We need the cross wall between the oil tank and the drop pit in the base of a die casting machine. Steel plates close round it: the floor, two side walls 508 mm apart inside, and a deck whose underside is 818 mm above the floor. Every seam must hold oil. The tank's 180 L stand about 455 mm deep.

Castings leave on a steel slide that cuts the tank's top corner at 45°. It is centred, 214 mm wide outside, with 10 mm corner radii. Its underside meets the wall's pit face 695 mm above the floor, and its sides reach up to the deck.

Two 15 mm bed plates, centred 115 mm either side of the middle, end on the pit face from 644 mm up. Together they carry a clamp of about 6 kN. Two chute bars end there too. Release agent drips into the pit. We build 100 machines a year.

The wall has to hold oil, let the slide through and support the bed plates. Its neighbours are all welded steel, so I make it from S235 plate, as one flat laser-cut blank of 508 by 818 mm, painted after welding.

It is 4 mm thick. At the floor the oil presses with 3.9 kPa, and a strip that spans the 508 mm between the side walls sees 0.0039 × 508² / 8 × 6 / 4² = 47 MPa.

For the slide there is a notch, open at the top, 214 mm wide and 123 mm deep, with 10 mm radii that follow the slide's corners. Its lower edge lies 240 mm above the oil, so the slide's seams see splashes but no standing oil. The notch ends 107 mm from the middle, and the bed plates begin at 107.5 mm, so both land on uncut plate. Square edges would leave only 0.5 mm for the slide's seam on the pit face, where a 3 mm fillet needs 3 mm, and no more on the deck, where the bed plates run on beside the slide. So I ask the bed plates' designer for a 5 mm chamfer on the inner edges that meet the wall and, beside the slide, the deck. It clears the fillet by (0.5 + 5 − 3) / √2 = 1.8 mm and leaves 10 mm of each plate's thickness to seat. The slide is welded in first, before the bed plates cover its seam.

The part in build123d (millimetres):

```python
"""Tank wall."""

from functools import cache
from math import radians, tan
from build123d import *

def pm(size):
    return (-size, size)


PLATE, FLOOR_T, BULKHEAD_T = 6, 8, 4
BASE_X, BASE_Y, BASE_Z = (30, 2516), 260, 68
INNER_Y = BASE_Y - PLATE
DECK_Z = 900
BAY = 458
BULKHEAD_X = (BASE_X[0], BASE_X[0] + BULKHEAD_T + BAY, 1275, 1275 + BULKHEAD_T + BAY)  # motor bay, oil tank, drop pit
PIT_X = BULKHEAD_X[2] + BULKHEAD_T
SLIDE_X = 1150
SLIDE_Y = 107
SLIDE_T = 4
SLIDE_SLOPE = 45
ADD = Mode.ADD
CUT = Mode.SUBTRACT
ALONG = {"x": (1, 0, 0), "y": (0, 1, 0), "z": (0, 0, 1)}


def across(axis, at):
    return {"x": Plane.YZ.offset(at), "y": Plane.XZ.offset(-at), "z": Plane.XY.offset(at)}[axis]


def outline(corners):
    """A closed outline; a third number at a corner is its radius."""
    with BuildSketch() as sketch:
        turning = sum(a[0] * b[1] - b[0] * a[1] for a, b in zip(corners, [*corners[1:], corners[0]]))
        Polygon(*[c[:2] for c in (corners if turning > 0 else corners[::-1])], align=None)
        for c in corners:
            if len(c) > 2:
                fillet(sketch.vertices().sort_by_distance((*c[:2], 0))[0], c[2])
    return sketch.sketch


def oblong(a, b, r=0):
    return outline([(*c, r) if r else c for c in ((a[0], b[0]), (a[1], b[0]), (a[1], b[1]), (a[0], b[1]))])


def prism(axis, sketch, span, mode=ADD, frame=Location()):
    extrude(frame * (across(axis, min(span)) * sketch), max(span) - min(span), dir=(frame * Pos(ALONG[axis])).position - frame.position, mode=mode)


def block(x, y, z, mode=ADD, frame=Location()):
    prism("z", oblong(x, y), z, mode, frame)


@cache
def flat(x, y, z):
    with BuildPart() as part:
        block(x, y, z)
    return part.part


def make_bulkhead():
    return flat((0, BULKHEAD_T), pm(INNER_Y), (0, DECK_Z - BASE_Z - FLOOR_T - PLATE))


sill = DECK_Z - (PIT_X - SLIDE_X) * tan(radians(SLIDE_SLOPE)) - BASE_Z - FLOOR_T
with BuildPart() as part:
    add(make_bulkhead())
    prism("x", oblong(pm(SLIDE_Y), (sill, DECK_Z), 2.5 * SLIDE_T), (0, BULKHEAD_T), CUT)

result = part.part
```
